A soft hose, 6 mm outside and 4 mm inside, brings water from a toy's hand pump to its launcher. At both ends it has to be secured on an identical threaded stub, by a child's wet fingers and without a tool.

From the stub's shoulder: a thread runs over the first 6 mm, right-handed, 7.6 mm at the root, 9.2 mm at the crest, pitch 2 mm; its ridge is 1.14 mm wide at the root and 0.66 mm at the crest. Then comes a 4.4 mm spigot with a bulb that is 5 mm across at 8.6 mm and tapers to 3.8 mm at its tip, at 11 mm. The hose is pushed over the bulb.

Pressure reaches 5 bar, which pushes the hose off with about 10 N. The plasticiser in the hose is always in contact with the part. Make it for 100,000 a year. Our shop has no unscrewing tools, so a continuous internal thread is out.

To hold the hose against 10 N I pinch it where it is widest. Inside the nut a cone follows the bulb's nose and leaves 0.7 mm for a hose wall that is 1 mm thick, or about 0.85 mm where the bulb stretches it, so screwing the nut down clamps the rubbery wall between the two. Behind the cone the bore is 5.8 mm, close round the hose, with a flared end that doesn't cut it.

Without an unscrewing tool, the thread becomes three lugs of 86 degrees, which together make most of one turn. Behind each lug a window runs to the nut's end face, and blades of the mould reach through it to form the lug's back. The nut then comes straight off.

It is injection moulded in PP, which stands up to the hose's plasticiser. The body is 12 mm across and 11 mm long, and 14 ribs round it give wet fingers a grip.

CAD program (CadQuery, mm):

```python
"""Hose nut. z counts from its threaded end, which stands 0.4 mm off the stub's shoulder when the nut is screwed down."""

from math import cos, degrees, radians, sin, tan
import cadquery as cq

DRAFT, DEEP_DRAFT = 0.6, 1
HOLE_FLARE = 0.05
LEAD_IN = 0.4
HOSE_BORE = 4
BULB_D, BULB_LENGTH, BULB_SPIGOT = 5, 2.4, 5  # on the spigots of pump and launcher
NUT_ROOT_D, NUT_THREAD_D, NUT_PITCH, NUT_THREAD_LENGTH, NUT_THREAD_Z = 7.6, 9.2, 2, 6, 0.1
NUT_LUGS, NUT_LUG_SPAN = (240, 360, 480), 86  # one turn in three lengths behind windows
NUT_D, NUT_LENGTH, NUT_BORE, NUT_RIBS = 12, 11, 5.8, 14
NUT_PINCH = 0.7  # what the nut's cone leaves of the hose's wall on the bulb
THREAD_FLANK = 0.3
THREAD_PLAY = 0.2
SLOPE = tan(radians(DRAFT))
DEEP_SLOPE = tan(radians(DEEP_DRAFT))
NUT_LUG_Z = NUT_THREAD_Z + (NUT_PITCH + THREAD_PLAY) / 2 - LEAD_IN


def polar(radius, angle):
    return radius * cos(radians(angle)), radius * sin(radians(angle))


def thread_lug(angle):
    """A length of the female thread's ridge, swept along the right-hand helix that has height NUT_LUG_Z at angle 0."""
    foot, crest = NUT_THREAD_D / 2 + 3 * THREAD_PLAY, NUT_ROOT_D / 2 + THREAD_PLAY
    low, high = ((NUT_PITCH - THREAD_PLAY) / 4 + THREAD_FLANK * (radius - (NUT_ROOT_D + NUT_THREAD_D) / 4) for radius in (foot, crest))
    first = angle - NUT_LUG_SPAN / 2
    path = cq.Wire.makeHelix(NUT_PITCH, NUT_PITCH * NUT_LUG_SPAN / 360, foot)
    return (
        cq.Workplane("XZ")
        .polyline([(foot, -low), (crest, -high), (crest, high), (foot, low)])
        .close()
        .sweep(path, isFrenet=True)
        .rotate((0, 0, 0), (0, 0, 1), first)
        .translate((0, 0, NUT_LUG_Z + NUT_PITCH * first / 360))
    )


def lug_window(angle):
    """The window, from the back face to the middle of a lug, through which the mould forms its rear flank; it passes outside the cone that pinches the hose, which stays a whole ring."""
    depth = NUT_LENGTH - NUT_LUG_Z - NUT_PITCH * angle / 360
    flare = depth * DEEP_SLOPE + HOLE_FLARE
    half = NUT_LUG_SPAN / 2 + degrees(flare / (NUT_ROOT_D / 2))
    inner = NUT_ROOT_D / 2 + THREAD_PLAY - flare
    outer = NUT_THREAD_D / 2 + 1.5 * THREAD_PLAY + flare
    first, last = angle - half, angle + half
    return (
        cq.Workplane("XY", origin=(0, 0, NUT_LENGTH))
        .moveTo(*polar(inner, first))
        .lineTo(*polar(outer, first))
        .threePointArc(polar(outer, angle), polar(outer, last))
        .lineTo(*polar(inner, last))
        .threePointArc(polar(inner, angle), polar(inner, first))
        .close()
        .extrude(-depth, taper=DEEP_DRAFT)
    )


r, bore, end = NUT_D / 2, NUT_THREAD_D / 2 + THREAD_PLAY, NUT_THREAD_LENGTH + 2
tip = NUT_THREAD_LENGTH - LEAD_IN + BULB_SPIGOT
crest = tip - BULB_LENGTH
bulb, nose = BULB_D / 2, HOSE_BORE / 2 - 0.1
slope, cone = (bulb - nose) / (tip - crest), bulb + NUT_PINCH  # the cone follows the bulb's nose
clamp = [(NUT_BORE / 2 + 0.2, NUT_LENGTH), (NUT_BORE / 2, NUT_LENGTH - 0.6), (NUT_BORE / 2, crest + (cone - NUT_BORE / 2) / slope), (cone + (crest - end) * slope, end)]

part = (
    cq.Workplane("XZ")
    .polyline([(bore + LEAD_IN / 2, 0), (r, 0), (r - 0.1, NUT_LENGTH - 1), (r - 0.3, NUT_LENGTH), *clamp, (bore, end), (bore + end * SLOPE, LEAD_IN / 2)])
    .close()
    .revolve(360, (0, 0, 0), (0, 1, 0))
)
for a in NUT_LUGS:
    part = part.cut(lug_window(a))
for a in NUT_LUGS:
    part = part.union(thread_lug(a))

ribs = cq.Workplane("XY").polarArray(r - 0.2, 0, 360, NUT_RIBS).eachpoint(cq.Solid.makeCone(0.8, 0.6, NUT_LENGTH - 3))

result = part.union(ribs)
```
